Four of these conductors run side by side at 15 mm pitch through each 3,000 mm length of 100 A trunking, so 80,000 are needed a year at low cost and weight. With 100 A spread evenly along 30 m and the metal at 70 °C, the drop between phases may be 3 V; a 14 kA fault peak pushes neighbours apart with 2.6 kN/m, and heat must be free to lengthen each one. An insulating rail holds it all along in a seat 4.4 mm wide, under two lips 1 mm thick and 3 mm apart, centred 2.4 mm above the seat's floor; contact clips of 0.5 mm sheet, 4 mm wide inside, sit over its front edge and reach 6.5 mm down both sides, the outermost starting 29.5 mm from the middle of each joint, and earthed steel 16.1 mm above the seat's floor, cut away around the clips, needs 5.5 mm of air, even when the rail lifts by its 0.3 mm of play.

Voltage drop sets the section: √3 × 100 × 0.0366 × 15 / 3 = 32 mm² of aluminium at 70 °C. Copper of equal resistance would weigh nearly twice as much and cost more, so I take aluminium 6101-T6.

A 10 × 4 mm bar on edge keeps 38 mm² after its grooves and drops 2.5 V, which leaves 0.5 V for the joints. On edge it offers both flanks to jaws from the front. Its height also uses the room: the lips let the bar rise 0.3 mm off the seat's floor, and with the rail lifted too, 16.1 − 10 − 0.3 − 0.3 = 5.5 mm of air remains to the steel.

The section is constant, so a drawn profile is simply sawn to 2,941 mm. A groove 1.4 mm wide and 0.7 mm deep in each flank takes the rail's lips. These hold the bar against a fault along its whole length, yet let it slide as it warms. The grooves sit low, 2.3 mm above the foot, and start 0.5 mm below the clips' legs. Corners are rounded to 0.5 mm.

CAD program (build123d, mm):

```python
"""Busbar. Its origin lies at mid-length on the front edge, and its foot at Z = -10.
SEAT_Z, BAR_TOP and GROOVE_Z are counted from the steel's outer face, 16.7 above the seat's floor; only their differences shape the bar."""

from build123d import *

LENGTH = 3000
CASING_D = 27.5
LIP_H = 8
SHEET = 0.6
BAR_T, BAR_END = 4, 29.5
BAR_H, BAR_R = 10, 0.5
GROOVE_RISE, GROOVE_W, GROOVE_D, GROOVE_R = 2.3, 1.4, 0.7, 0.3
RAIL_FLOOR = 2.2
SLIDE_PLAY = 0.1
BACK_Z = LIP_H - CASING_D
RAIL_BACK = BACK_Z + SHEET
SEAT_Z = RAIL_BACK + RAIL_FLOOR
BAR_TOP, GROOVE_Z = SEAT_Z + SLIDE_PLAY + BAR_H, SEAT_Z + SLIDE_PLAY + GROOVE_RISE
BAR_L = LENGTH - 2 * BAR_END
FROM_TOP = (Align.CENTER, Align.MAX)

with BuildPart() as bar:
    with BuildSketch(Plane.YZ):
        RectangleRounded(BAR_T, BAR_H, BAR_R, align=FROM_TOP)
        with Locations(*[(way * BAR_T / 2, GROOVE_Z - BAR_TOP) for way in (1, -1)]):  # grooves for the rail's lips
            RectangleRounded(2 * GROOVE_D, GROOVE_W, GROOVE_R, mode=Mode.SUBTRACT)
    extrude(amount=BAR_L / 2, both=True)

result = bar.part
```
